One sheet of a servo motor's stator core. The stacked core is 90 long and carries nine coils, one on each tooth, round a six-pole rotor. Sizes are from the shaft axis.

- Rotor: 44.6 outside, up to 4,500 rpm, so the field alternates at 225 Hz.
- Frame: aluminium, bore 90 JS7, heated to 180 °C to take the core. In service it reaches 120 °C and must still hold the core against 19.1 N m and draw off its heat.
- Coils: wound in place by a needle 2.4 thick that enters from the bore.
- End insulators: each has three pegs of 2.6 on an 82 circle at 30°, 150° and 270°, with up to 0.22 of scatter.
- For 5,000 motors a year, enough sheets to fill each core.

I stamp the sheets from 0.5 mm M400-50A, 180 to a core. That makes 900,000 a year, which justifies a full die.

The outside is 90.18 ±0.05 mm, larger than the frame's bore. Aluminium outgrows steel by about 0.10 mm on this diameter between 20 and 120 °C. The smallest fit, 0.11 mm, therefore still grips hot. At 180 °C the bore has grown 0.33 mm and even the largest core drops in.

The 45.6 mm bore leaves a running gap of 0.5 mm. The teeth are 9 mm wide with parallel sides, so a coil lies in straight layers. The slot mouths are 3 mm, which lets the 2.4 mm needle through. Behind the slots at least 4.9 mm of iron closes the flux path.

The three peg holes are 3 mm, and their 0.4 mm of play covers the scatter. They sit behind teeth, where the ring is deepest.

The part in build123d (millimetres):

```python
"""Lamination."""

import math
from build123d import *

STATOR_OD = 90
STATOR_ID = 45.6
SHRINK_FIT = 0.18  # 0.11 at least: the frame, at 105 to 120 C under rated load, grips up to 130 C or more
SHEET_T = 0.5
TEETH = 9
TOOTH_W = 9
SLOT_IN, SLOT_OUT = 24.2, 37.8  # along a tooth, from the axis
SLOT_MOUTH = 3
SLOT_R = 0.75
PEG_PCD = 82
PEG_HOLE_D = 3
PEG_ANGLE = 30


def polar(radius, angle):
    return radius * math.cos(math.radians(angle)), radius * math.sin(math.radians(angle))


def rotated(point, angle):
    cos, sin = polar(1, angle)
    return point[0] * cos - point[1] * sin, point[0] * sin + point[1] * cos


def circle_of(pcd, count, start):
    return [polar(pcd / 2, start + 360 * k / count) for k in range(count)]


def lean(height, angle):
    return abs(height) * math.tan(math.radians(angle))


TOOTH_PITCH = 360 / TEETH
SLOT_ANGLES = [90 + k * TOOTH_PITCH for k in range(TEETH)]
PEG_HOLES = circle_of(PEG_PCD, 3, PEG_ANGLE)


def slot_wall(inset, lip):
    """The corners of a slot that lies along +x, from one tooth's shoe to the other's; inset is measured into the slot."""
    side, near, far = TOOTH_W / 2 + inset, SLOT_IN + inset, SLOT_OUT - inset
    half = [rotated(p, -TOOTH_PITCH / 2) for p in ((near, TOOTH_W / 2 + lip), (near, side), (far, side), (far, lean(far, TOOTH_PITCH / 2)))]
    return half + [(x, -y) for x, y in half[-2::-1]]


SHOE_LIP = lean(SLOT_IN, TOOTH_PITCH / 2) - SLOT_MOUTH / 2 / polar(1, TOOTH_PITCH / 2)[0] - TOOTH_W / 2
SLOT_MOUTH_X = STATOR_ID / 2 - 2


def stator_slots():
    wall = slot_wall(0, SHOE_LIP)
    with BuildSketch() as slot:
        with BuildLine():
            FilletPolyline(*wall, radius=SLOT_R)
            Polyline(wall[-1], (SLOT_MOUTH_X, SLOT_MOUTH / 2), (SLOT_MOUTH_X, -SLOT_MOUTH / 2), wall[0])
        make_face()
    with BuildSketch() as slots:
        with PolarLocations(0, TEETH, SLOT_ANGLES[0]):
            add(slot.sketch)
    return slots.sketch


with BuildPart() as sheet:
    with BuildSketch():
        Circle((STATOR_OD + SHRINK_FIT) / 2)
        Circle(STATOR_ID / 2, mode=Mode.SUBTRACT)
        add(stator_slots(), mode=Mode.SUBTRACT)
        with Locations(*PEG_HOLES):
            Circle(PEG_HOLE_D / 2, mode=Mode.SUBTRACT)
    extrude(amount=SHEET_T)

result = sheet.part
```
